A tethered drone is held by an eye bolt at the centre of its belly. Behind that bolt we need a post which makes the body's two plates share the pull, up to 160 N straight down.

Take z = 0 at the upper face of the bottom plate, on the bolt's axis. That plate is 1.5 mm thick with a 6.6 mm hole. The bolt is M6, and its thread reaches 13 mm up from the plate's lower face. The upper plate's underside is at z = 52. It is also 1.5 mm thick, has a 4.5 mm hole, and takes an M4 x 10 screw from above.

A battery tray 10 mm high begins 11.7 mm from the axis on one side. The inside of the body is dry. 50 a year.

Alone, the thin bottom plate would dish under 160 N. A post screwed to both plates makes them bend together.

It is a plain round piece, so I turn it from 6061 bar, with a thread in each end. The length is the 52 mm between the plates. The shank is 10 mm across. Its weakest section is round the M6 thread, where 50 mm2 carry the pull at 160 / 50 = 3.2 MPa.

The foot spreads to 22 mm, so that it bears on the plate well outside the 6.6 mm hole. The tray, 11.7 mm away, allows no more than a sliver beyond that. The foot is 3 mm thick and tapers into the shank by 9 mm up.

The M6 thread is 13 mm deep for the 11.5 mm of bolt that enters it. The M4 thread is 10 deep for 8.5 mm of screw.

The model, in build123d:

```python
"""Tether post."""

import math
from build123d import *

PITCH = {2: 0.4, 3: 0.5, 4: 0.7, 6: 1}
LEAD_IN = 0.3
WALL_H = 52
ANCHOR_D, ANCHOR_FOOT, ANCHOR_THREADS = 10, (22, 3, 9), (13, 10)  # the post that ties the tether's eye to both plates


def bevelled(points):
    """A closed (r, z) outline; a corner with a third number is chamfered by it."""
    out = []
    for before, p, after in zip(points[-1:] + points[:-1], points, points[1:] + points[:1]):
        if len(p) == 2:
            out.append(p)
            continue
        for q in (before, after):
            share = p[2] / math.dist(p[:2], q[:2])
            out.append((p[0] + (q[0] - p[0]) * share, p[1] + (q[1] - p[1]) * share))
    return out


def polygon(points, plane=Plane.XY, inset=0):
    with BuildSketch(plane) as sketch:
        with BuildLine():
            Polyline(*points, close=True)
        make_face()
        if inset:
            offset(amount=-inset, kind=Kind.INTERSECTION)
    return sketch.sketch


def section(points):
    """The half section of a turned piece."""
    return polygon(bevelled(points), Plane.XZ)


def drill_depth(d, depth):
    """How deep the core hole of a blind thread goes."""
    return depth + 2 * PITCH[d]


def tapped(d, depth):
    """A blind tapped hole from z = 0 downward, with its core hole and the drill's point."""
    core, deep = (d - PITCH[d]) / 2, drill_depth(d, depth)
    with BuildPart() as hole:
        revolve(section([(0, 0), (d / 2, 0), (d / 2, -depth), (core, -depth), (core, -deep), (0, -deep - 0.6 * core)]), Axis.Z)
    return hole.part


OVER = Rot(180, 0, 0)
ANCHOR_OUTLINE = [(0, 0), (ANCHOR_FOOT[0] / 2, 0, LEAD_IN), (ANCHOR_FOOT[0] / 2, ANCHOR_FOOT[1]), (ANCHOR_D / 2, ANCHOR_FOOT[2]), (ANCHOR_D / 2, WALL_H, LEAD_IN), (0, WALL_H)]

with BuildPart() as post:
    revolve(section(ANCHOR_OUTLINE), Axis.Z)
    for end, d, depth in zip((OVER, Pos(0, 0, WALL_H)), (6, 4), ANCHOR_THREADS):
        add(tapped(d, depth).moved(end), mode=Mode.SUBTRACT)

result = post.part
```
